- Purpose: tie the front and rear uprights of a stand's side into a stiff ladder, and take one corner of the rear bracing.
- Datum: the middle of its length.
- Uprights: 40 mm square, axes 255 mm in front of and behind the datum. The rail fits between them, flush with their faces, and they close its ends.
- Rear bracing: a flat beam end seats on the rail's inner face, centred 210 mm behind the datum. An M8 bolt from outside draws it up with 12.5 kN. A 16 mm round sleeve crosses the rail to bear that pull; it goes in from outside and rests on the inside of the inner wall.
- The joint also takes about 550 N of push or pull across the stand, and as much up or down.
- The frame is washed during production, so liquid must get out of the rail. Any drain must suit a 10 mm snap-in plug.
- Left and right sides both use it: 2,400 a year.

The uprights set the length, 510 - 40 = 470 mm, and a 40 mm square section makes the rail flush with them. S235 tube with a 2 mm wall is enough: the bracing joint lies 25 mm from the rail's end, so its load goes almost straight into the upright.

The bolt's 12.5 kN must not reach the hollow section. The outer wall therefore has a 16.5 mm hole that lets the sleeve through, and the inner wall only a 10 mm hole, which passes the bolt and leaves a seat for the sleeve.

A second 10 mm hole in the inner wall, 210 mm in front of the middle, drains and vents the closed tube and is plugged after coating. It empties the rail only with the inner face down; with the frame upright, 13 mm of liquid stays in, so the frame must be tipped after each wash. All the holes lie at mid-height, so the rail turned over serves the other side and one drilling jig is enough. It is sawn, drilled, welded in and powder coated.

The model, in OpenSCAD:

```openscad
// Side rail. Its outer face looks along +x; turned over, it serves the other side.

$fn = 96;

TUBE = 40;
WALL = 2;  // side frames
CORNER = 3;  // outside radius
POST_PITCH = 510;
JOINT_PITCH = 420;  // from a side rail's plug to its frame bolt
PLUG_HOLE = 10;  // takes a plug or an M8 frame bolt
SLEEVE_HOLE = 16.5;
SIDE_RAIL_L = POST_PITCH - TUBE;
BEAM_Y = JOINT_PITCH / 2;
eps = 0.01;

module rounded_rect(width, height, r) {
    offset(r = r)
        square([width - 2 * r, height - 2 * r], center = true);
}

// A square-cut tube along y, centred on the origin.
module tube(width, height, wall, length) {
    rotate([90, 0, 0])
        linear_extrude(height = length, center = true)
            difference() {
                rounded_rect(width, height, CORNER);
                rounded_rect(width - 2 * wall, height - 2 * wall, CORNER - wall);
            }
}

module plug_holes() {
    for (y = [-JOINT_PITCH / 2, JOINT_PITCH / 2])
        translate([-TUBE / 2 - eps, y, 0])
            rotate([0, 90, 0])
                cylinder(d = PLUG_HOLE, h = WALL + 2 * eps);
}

module sleeve_hole() {
    translate([TUBE / 2 - WALL - eps, BEAM_Y, 0])
        rotate([0, 90, 0])
            cylinder(d = SLEEVE_HOLE, h = WALL + 2 * eps);
}

module rail() {
    difference() {
        tube(TUBE, TUBE, WALL, SIDE_RAIL_L);
        plug_holes();
        sleeve_hole();
    }
}

rail();
```
